Each of these arms holds an ultrasonic transducer above a measuring centre, facing down through it. Sizes count from that centre, in the upright plane through the probe's axis. At the top, the transducer's holder has a 3.05 mm socket on a line that rises at 35.3 degrees from the centre; its mouth is 34 mm out and its seat 30.5 mm. At the bottom, a ferrule with a 3.05 mm bore rises outward at 20 degrees from a point on the axis 106 mm below the centre. Its seat is 10 mm along that line and its mouth 25 mm. Two wires, 1.6 mm wide together, run inside. The arm must disturb the air little and bear 2 N sideways at the holder. Holder and ferrule are stainless steel. Thirty a year, indoors.

The sockets and the wires nearly settle the section: 3 x 0.5 mm stainless 304 capillary tube, whose 2 mm bore passes the 1.6 mm pair.

The arm leaves the ferrule at 20 degrees, turns upright 54 mm from the axis, leans inward, and turns back by 90 degrees to point at the centre. The upright run thus stands 18 tube diameters from the measuring centre, where its wake has had room to spread. All three bends lie in one plane with one radius of 6 mm, twice the diameter, so one former makes them in one clamping. The last bend leaves 7 mm of straight tube, enough to enter the holder by 3.5 mm.

2 N acting 115 mm above the ferrule's mouth gives 0.23 N m. On 2.13 mm³ that is 108 MPa, which annealed 304 bears after brazing. A harder knock will bend it; that is the price of a thin arm.

CAD program (FreeCAD, mm):

```python
"""Outer arm."""

import math
import FreeCAD as App
import Part
from FreeCAD import Vector

ARM_D, ARM_WALL, ARM_BEND = 3, 0.5, 6  # slender, to leave the air undisturbed: an arm bears 2 N at its pod, and no knock
OUTER_R, OUTER_ROOT, OUTER_RISE, OUTER_START, OUTER_CORNER = 54, 48, 20, 5, 43.5
FERRULE_L = 20
FERRULE_SEAT = 15
CENTRE_Z = 154
SOUND_PATH = 50
PATH_TILT = math.degrees(math.atan(math.sqrt(0.5)))  # three paths square to each other
POD_DEPTH = 4
POD_WEB = 0.5
RIM_T = 0.5
GASKET_T = 0.5
MOUTH_SETBACK = RIM_T + GASKET_T
ARM_SETBACK = MOUTH_SETBACK + POD_DEPTH + POD_WEB


def sin(degrees):
    return math.sin(math.radians(degrees))


def cos(degrees):
    return math.cos(math.radians(degrees))


def outer_arm_corners():
    """Centre line in the xz plane, from the ferrule to the transducer's holder, the pod. The z axis is the probe's, and the measuring centre lies at z = 154."""
    path, square = Vector(cos(PATH_TILT), 0, sin(PATH_TILT)), Vector(sin(PATH_TILT), 0, -cos(PATH_TILT))
    root, rise, centre = Vector(0, 0, OUTER_ROOT), Vector(cos(OUTER_RISE), 0, sin(OUTER_RISE)), Vector(0, 0, CENTRE_Z)
    top = centre + path * OUTER_CORNER
    return [root + rise * (OUTER_START + FERRULE_L - FERRULE_SEAT), root + rise * (OUTER_R / rise.x), top + square * ((OUTER_R - top.x) / square.x), top, centre + path * (SOUND_PATH / 2 + ARM_SETBACK)]


def fillet_polyline(points, radius):
    """Wire through the points, with its corners rounded."""
    edges = []
    start = points[0]
    for before, corner, after in zip(points, points[1:], points[2:]):
        back = (before - corner).normalize()
        ahead = (after - corner).normalize()
        half = back.getAngle(ahead) / 2
        setback = radius / math.tan(half)
        middle = corner + (back + ahead).normalize() * (radius / math.sin(half) - radius)
        arc_start, arc_end = corner + back * setback, corner + ahead * setback
        edges.append(Part.LineSegment(start, arc_start).toShape())
        edges.append(Part.Arc(arc_start, middle, arc_end).toShape())
        start = arc_end
    edges.append(Part.LineSegment(start, points[-1]).toShape())
    return Part.Wire(edges)


points = outer_arm_corners()
path = fillet_polyline(points, ARM_BEND)


def rod(radius):
    """Round bar along the centre line."""
    profile = Part.Wire([Part.makeCircle(radius, points[0], points[1] - points[0])])
    return path.makePipeShell([profile], True, False)


arm = rod(ARM_D / 2).cut(rod(ARM_D / 2 - ARM_WALL))

result = arm
Part.show(result)
```
